Passengers of up to 120 kg sit on a thin steel pan in a stair-climbing chair, with only a 3 mm cloth sling, 328 mm wide, over it. We need the padding between the two. The pan is 346 mm wide. From its upper end it has 30 mm of straight back, then a hip bend of 85 degrees with an inside radius of 71 mm, then 298 mm of straight seat. The padding is glued to both and mustn't creep or fold in the bend. It gets damp from wet clothes. One goes into each chair, 200 a year.

The padding follows a plain bent surface, so a flat sheet laid into the pan will do; a moulded cushion would need a tool for 200 pieces. It is cut on a steel-rule die.

A thickness of 12 mm is a compromise with the hip bend. Laid in, the foam's upper face runs on a radius of 59 mm in place of 71, so its arc shortens from 105 to 87 mm, or 17 per cent. Soft foam takes that up without a fold; a thicker sheet would be squeezed more.

The width of 328 mm matches the sling, so no edge shows, and leaves 9 mm of pan on each side. The face on the pan keeps its length, so the sheet is cut flat to 30 + 105 + 298 = 433 mm; once bent, it measures 30 + 96 + 298 = 424 mm along its middle, as drawn. On the seat alone, 1,180 N means about 12 kPa on average. Whether the chosen grade keeps its spring at that pressure, and dries well, is to be tested.

The part in CadQuery (millimetres):

```python
"""Seat foam, drawn bent as it lies in the pan, not as it is cut. The origin is the chair's: x runs to the rear from the drive shaft, y up from the floor, z across from the middle."""

from math import asin, atan2, cos, degrees, dist, radians, sin
import cadquery as cq


def step(point, angle, along, across=0.0):
    """The point that lies so far along a direction, and so far to its left."""
    c, s = cos(radians(angle)), sin(radians(angle))
    return (point[0] + along * c - across * s, point[1] + along * s + across * c)


def bearing_to(a, b):
    return degrees(atan2(b[1] - a[1], b[0] - a[0]))


TUBE = 25
ELBOW, BACK_ANGLE, SEAT_ANGLE = (683, 199), 46, 119
KNEE_ALONG = 378
HIP_ALONG = 150
KNEE, HIP = step(ELBOW, SEAT_ANGLE, KNEE_ALONG), step(ELBOW, BACK_ANGLE, HIP_ALONG)
CLOTH = 3
SLING_W = 328
FOAM_T = 12
PAN_T = 1
HIP_R = 72
KNEE_ROLL_R, KNEE_ROLL_OFF, KNEE_ROLL_WAY = 26, 7, 170
KNEE_ROLL = step(KNEE, KNEE_ROLL_WAY, KNEE_ROLL_OFF)
HIP_OFF = HIP_R - TUBE / 2 - FOAM_T - PAN_T
HIP_CENTRE = step(HIP, BACK_ANGLE, ((HIP_R + TUBE / 2) ** 2 - HIP_OFF**2) ** 0.5, HIP_OFF)

# The sling's seat runs straight from under the hip to over the knee roll
HIP_CLOTH_R = HIP_R - PAN_T - FOAM_T - CLOTH / 2
KNEE_CLOTH_R = KNEE_ROLL_R + CLOTH / 2
SEAT_WAY = bearing_to(HIP_CENTRE, KNEE_ROLL) - degrees(
    asin((HIP_CLOTH_R + KNEE_CLOTH_R) / dist(HIP_CENTRE, KNEE_ROLL))
)


def back_spot(along, radius):
    return step(HIP_CENTRE, BACK_ANGLE, along, -radius)


def seat_spot(along, radius):
    return step(HIP_CENTRE, SEAT_WAY, along, radius)


def hip_spot(radius):
    """The middle of the bend round the hip."""
    return step(HIP_CENTRE, (BACK_ANGLE + 180 + SEAT_WAY) / 2, 0, radius)


BACK_L, SEAT_L = 30, 298
outer = HIP_R - PAN_T
inner = outer - FOAM_T
width = SLING_W

# Down the back, round the hip and up toward the knee, then back along the inside
result = (
    cq.Workplane("XY")
    .moveTo(*back_spot(BACK_L, outer))
    .lineTo(*back_spot(0, outer))
    .threePointArc(hip_spot(outer), seat_spot(0, outer))
    .lineTo(*seat_spot(SEAT_L, outer))
    .lineTo(*seat_spot(SEAT_L, inner))
    .lineTo(*seat_spot(0, inner))
    .threePointArc(hip_spot(inner), back_spot(0, inner))
    .lineTo(*back_spot(BACK_L, inner))
    .close()
    .extrude(width / 2, both=True)
)
```
